This axle carries a free-running track wheel on a toy robot. A child pushes it into its mount, then the wheel onto it, and can pull both off again.

- Datum: the mount's end face.
- The mount's hole is 7.0 mm across at the face and narrows by half a degree a side. A rib ends 25 mm in, with open space behind it.
- The wheel's hub runs from 18.6 to 35.6 mm out. Its bore is 7.3 mm at the inner end and 7.0 at the outer.
- The track pushes on the wheel 30.1 mm out, with up to 33 N across the axle.
- The wheel turns freely at about 60 rpm, without oil. The axle stays still.
- Neither joint may fall apart in play; aim for a release at about 20 N.
- 40,000 a year are needed.

Both ends must snap, and one must also be a dry bearing. Acetal springs well and slides well, so one moulding does all of it.

The shank is 7.06 mm at the mount's face, a light press in the hole. Behind the rib it has barbs 0.35 mm high. A 9 mm spacer sets the wheel's distance, and carries a 13 mm flange. The journal tapers with the wheel's bore, from 7.05 to 6.75 mm, so the play stays 0.25 mm along the hub. Its barbs leave 0.4 mm of end play.

Each end is slit for 12 mm so that its barbs can close. Their backs slope at 55 degrees to the axis, which lets them go under a firm pull; the 20 N and the slit journal's strength are to be tested.

Clear of the slits, bending is worst at the mount's face: 33 x 30.1 / 31.3 = 32 MPa, about half of acetal's yield. The shank is cored, which keeps its wall near 1.6 mm there.

CAD program (FreeCAD, mm):

```python
"""Idler axle."""

import FreeCAD as App
import Part
from FreeCAD import Vector
from math import radians, sqrt, tan

PITCH = 16.0  # large-format brick standard: stud pitch
CELL = 2 * PITCH
GAP = 0.1  # each side of a brick stands this far inside its cell
WALL = 1.5
DRAFT = 0.5  # degrees
EDGE = 0.3
BARB_H, BARB_BACK, BARB_LEAD = 2.2, 55, 25  # length; degrees to the axis of the back, which lets go to a firm pull, and of the lead-in
PEG_D = 7.0
TRACK_X = 62.0
WHEEL_W = 11.0
HUB_OUT = 6.0
HUB_L, WHEEL_IN = WHEEL_W + HUB_OUT, TRACK_X - WHEEL_W / 2
SPACER_D, JOURNAL_D, JOURNAL_BORE, HEAD_BARB, END_PLAY = 9.0, 6.75, 2.8, 0.45, 0.4
PEG_BORE, SHANK_BARB, SHANK_SLIT, HEAD_SLIT, SLIT_L = 4.4, 0.35, 2.1, 3.4, 10.0
IDLER_SHANK, IDLER_FLANGE_D, IDLER_FLANGE_AT = 25.0, 13.0, 11.0
IDLER_SPACER = WHEEL_IN - HUB_OUT - END_PLAY / 2 - CELL + GAP


def lean(height, draft=DRAFT):
    return abs(height) * tan(radians(draft))


def rectangle(length, width, z, radius):
    x, y = length / 2, width / 2
    a, b = x - radius, y - radius
    k = radius * sqrt(0.5)
    return Part.Wire([
        Part.LineSegment(Vector(-a, -y, z), Vector(a, -y, z)).toShape(),
        Part.Arc(Vector(a, -y, z), Vector(a + k, -b - k, z), Vector(x, -b, z)).toShape(),
        Part.LineSegment(Vector(x, -b, z), Vector(x, b, z)).toShape(),
        Part.Arc(Vector(x, b, z), Vector(a + k, b + k, z), Vector(a, y, z)).toShape(),
        Part.LineSegment(Vector(a, y, z), Vector(-a, y, z)).toShape(),
        Part.Arc(Vector(-a, y, z), Vector(-a - k, b + k, z), Vector(-x, b, z)).toShape(),
        Part.LineSegment(Vector(-x, b, z), Vector(-x, -b, z)).toShape(),
        Part.Arc(Vector(-x, -b, z), Vector(-a - k, -b - k, z), Vector(-a, -y, z)).toShape(),
    ])


def pad(length, width, z0, z1, radius):
    """A rectangular boss or pocket that narrows from z0 toward z1."""
    inset = lean(z1 - z0)
    wide = rectangle(length, width, z0, radius)
    narrow = rectangle(length - 2 * inset, width - 2 * inset, z1, radius - inset)
    return Part.makeLoft([narrow, wide], True, True)


def turning(profile):
    """A profile of (radius, z), revolved about z."""
    points = [Vector(x, 0, z) for x, z in profile]
    face = Part.Face(Part.makePolygon(points + points[:1]))
    return face.revolve(Vector(0, 0, 0), Vector(0, 0, 1), 360)


def post(d, z0, z1):
    """A round boss or hole that narrows from z0 toward z1."""
    return turning([(0, z0), (d / 2, z0), (d / 2 - lean(z1 - z0), z1), (0, z1)])


def barb(root, crest, z, way=1):
    """The profile (radius, z) of a barb that starts at z: up its back, along a land, and down its lead-in."""
    back = (crest - root) / tan(radians(BARB_BACK))
    tip = crest - (BARB_H - back - EDGE) * tan(radians(BARB_LEAD))
    return [(root, z), (crest, z + way * back), (crest, z + way * (back + EDGE)), (tip, z + way * BARB_H)]


shank = IDLER_SHANK
spacer = IDLER_SPACER
hub = HUB_L
flange = IDLER_FLANGE_AT

r, j, s, seat, catch = PEG_D / 2 + 0.03, JOURNAL_D / 2, SPACER_D / 2, spacer + hub + END_PLAY, -shank - END_PLAY / 2
neck = r - lean(catch)
ring = [(s, flange), (IDLER_FLANGE_D / 2, flange), (IDLER_FLANGE_D / 2, flange + WALL), (s, flange + WALL)]
ends = [(catch, -1, neck, neck + SHANK_BARB, SHANK_SLIT), (seat, 1, j, j + HEAD_BARB, HEAD_SLIT)]  # place, way, radius, barb's radius, slit
foot, head = ([*barb(root, crest, z, way), (0, z + way * BARB_H)] for z, way, root, crest, _ in ends)

peg = turning([*reversed(foot), (r, 0), (s, 0), *ring, (s, spacer), (j + lean(hub), spacer), *head])
peg = peg.cut(post(PEG_BORE, catch - BARB_H, spacer - WALL))
peg = peg.cut(post(JOURNAL_BORE, seat + BARB_H, spacer))
for z, way, root, crest, slit in ends:
    ellipse = Part.Ellipse(Vector(0, crest + 0.1, z), Vector(root - 0.1, 0, z), Vector(0, 0, z))
    core = Part.Face(Part.Wire(ellipse.toShape())).extrude(Vector(0, 0, way * BARB_H))
    trim = Part.makeCylinder(SPACER_D, BARB_H, Vector(0, 0, min(z, z + way * BARB_H))).cut(core)
    peg = peg.cut(trim)
    for turn in (-90, 90):
        across = App.Placement(Vector(0, 0, z + way * BARB_H), App.Rotation(Vector(0, 1, 0), turn))
        peg = peg.cut(pad(2 * (SLIT_L + BARB_H), slit, s, 0, radius=0.9).transformed(across.toMatrix()))

result = peg.removeSplitter()
Part.show(result)
```
